Carries the rotor, belt pulley and feedback of a servo motor. Positions are in mm behind the flange face.

- Pulley: on a 19 k6 end from −40 to −3, seated on a shoulder there, pulled on by an M6 screw through two pairs of 19 × 24 taper clamping rings, which carry the torque without a key.
- Shaft seal: 25 bore, from 2 to 9, with its lip at 4.2.
- Locating bearing: 25 bore, 11.5 to 26.5, with a 25 × 1.2 circlip ahead of it.
- Rotor core: 26 bore, pressed with 0.05, 52 to 181; three 5 × 5 × 28 keys centred at 73.5, 116.5 and 159.5. A 5 mm plate shrinks on at each end.
- Floating bearing: 17 bore, 199 to 211.
- Feedback hub: 12 bore, 232 to 255.5; a 3 × 3 × 10 key at 239 and an M6 end screw.
- All keys in one line.
- Loads: 1,100 N standing belt pull at −64; 25 N m peak, reversing; 2,000 rpm.
- 3,000 a year.

Belt pull turns into rotating bending, so the steel is C45, turned between centres with its seats ground.

Everything slides on from one end or the other. The largest diameter, a 31 mm collar, therefore sits between the front bearing and the core, and the steps fall away from it both ways. The collar stops the bearing in front and the first plate behind. A 21 mm neck stops the rear bearing.

At the pulley's shoulder the fillet is R1.6. There the stress is 1,100 × 59.4 / 673 = 97 MPa, or about 150 with the notch, against about 210 that C45 endures. The circlip groove sees 62 MPa and the collar's square corner 57; sharp corners may triple that, so both need a fatigue test.

Plain C45 has about 200 HB, and the seal's lip needs 45 HRC, which is about 420 HB: it would wear a groove in the soft steel and leak. The track from 2 to 7 is therefore induction-hardened to at least 45 HRC, then ground without lead to Ra 0.2 to 0.8. That ends 3 mm short of the circlip groove. The front bearing goes on over this track, and would score it at the seat's 25.01. So the shaft is 24.95 from the pulley's shoulder to the groove, 0.04 under the bearing's smallest bore and within the h11 that the seal allows.

The bearing seats are 0.01 over size, because their rings turn under a load of fixed direction. Keyways in one line are milled in one clamping, and fix the feedback's angle to the rotor's poles.

The part in CadQuery (millimetres):

```python
"""Shaft. z is the station."""

import cadquery as cq

LEAD_IN = 0.5
PLAY = 0.04  # half of it comes off the diameter of the feedback hub's seat
ROTOR_FIT = 0.05
BEARING_FIT = 0.01
PITCH = {2.5: 0.45, 3: 0.5, 4: 0.7, 5: 0.8, 6: 1}
TAP_DRILL = {2.5: 2.05, 3: 2.5, 4: 3.3, 5: 4.2, 6: 5}
PILOT_H = 3
FRONT_BEARING, FRONT_BEARING_AT = (25, 52, 15, 33.6), 11.5
REAR_BEARING, REAR_BEARING_AT = (17, 40, 12, 24.4), 199
FRONT_BEARING_END, REAR_BEARING_END = FRONT_BEARING_AT + FRONT_BEARING[2], REAR_BEARING_AT + REAR_BEARING[2]
CLIP_D = 23.9
CLIP_GROOVE_W = 1.3
SHEET = 0.5
SHEETS = 258
STACK_AT = 52
STACK_L = SHEET * SHEETS
STACK_END = STACK_AT + STACK_L
PACKS = 3
PACK_L = STACK_L / PACKS
CORE_BORE = 26
CORE_KEY = (5, 28, 3)  # DIN 6885 A 5 x 5 x 28: width, length, depth in the shaft
PACKS_AT = [STACK_AT + k * PACK_L for k in range(PACKS)]
BALANCE_T = 5
SHAFT_END_D, SHAFT_END_AT, SHAFT_THREAD, CENTRE_D = 19, -40, 18, 8
SHOULDER_R = 1.6
COLLAR_D, REAR_NECK_D, TAIL_D = 31, 21, 16
SEAL_TRACK_D = 24.95  # the front bearing passes it freely; from 2 to 7 induction-hardened to at least 45 HRC, and ground without lead
STUB_D = 12
STUB_AT = 232
STUB_END = 255
STUB_THREAD = 10.5
HUB_KEY = (3, 10, 1.8)
KEY_AT = 239
CORE_SEAT_AT, CORE_SEAT_END = STACK_AT - BALANCE_T, STACK_END + BALANCE_T
KEYS = [*[(CORE_KEY, CORE_BORE, start + PACK_L / 2) for start in PACKS_AT], (HUB_KEY, STUB_D, KEY_AT)]  # all in one line: size, seat, station


def drill_depth(size, thread):
    return round(thread + 2 * PITCH[size], 1)


SHAFT_STEPS = (  # diameter, and the station at which it ends
    (SHAFT_END_D, -PILOT_H), (SEAL_TRACK_D, FRONT_BEARING_AT - CLIP_GROOVE_W / 2),  # this step falls in the circlip groove
    (FRONT_BEARING[0] + BEARING_FIT, FRONT_BEARING_END), (COLLAR_D, CORE_SEAT_AT), (CORE_BORE + ROTOR_FIT, CORE_SEAT_END + 1),
    (REAR_NECK_D, REAR_BEARING_AT), (REAR_BEARING[0] + BEARING_FIT, REAR_BEARING_END + 1), (TAIL_D, STUB_AT), (STUB_D - PLAY / 2, STUB_END))


def shaft_corners():
    """The shaft's outline, front to rear, with a chamfer on each outer corner."""
    points, start = [], SHAFT_END_AT
    sizes = [0, *[d for d, _ in SHAFT_STEPS], 0]
    for k, (d, end) in enumerate(SHAFT_STEPS):
        first, last = (min(LEAD_IN, (d - other) / 4) for other in (sizes[k], sizes[k + 2]))
        points += [(d / 2 - first, start), (d / 2, start + first)] if first > 0 else [(d / 2, start)]
        points += [(d / 2, end - last), (d / 2 - last, end)] if last > 0 else [(d / 2, end)]
        start = end
    return points


shaft = (
    cq.Workplane("XZ")
    .polyline([(0, SHAFT_END_AT), *shaft_corners(), (0, STUB_END)])
    .close()
    .revolve(360, (0, 0, 0), (0, 1, 0))
)

# the radius at the pulley's shoulder
shaft = (
    shaft.edges("%CIRCLE")
    .filter(lambda e: abs(e.Center().z + PILOT_H) < 0.01 and abs(e.radius() - SHAFT_END_D / 2) < 0.01)
    .fillet(SHOULDER_R)
)

# the circlip groove
shaft = shaft.cut(
    cq.Workplane("XY", origin=(0, 0, FRONT_BEARING_AT - CLIP_GROOVE_W))
    .circle(COLLAR_D / 2)
    .circle(CLIP_D / 2)
    .extrude(CLIP_GROOVE_W)
)

for (width, length, depth), seat, station in KEYS:
    shaft = shaft.cut(
        cq.Workplane("YZ", origin=(seat / 2 - depth, 0, station))
        .slot2D(length, width, 90)
        .extrude(width)
    )

# a tapped centre hole in each end
for end, thread in (("<Z", SHAFT_THREAD), (">Z", STUB_THREAD)):
    shaft = shaft.faces(end).workplane().hole(TAP_DRILL[6], drill_depth(6, thread))
    shaft = shaft.faces(end).workplane().cskHole(6, CENTRE_D, 60, thread)

result = shaft
```
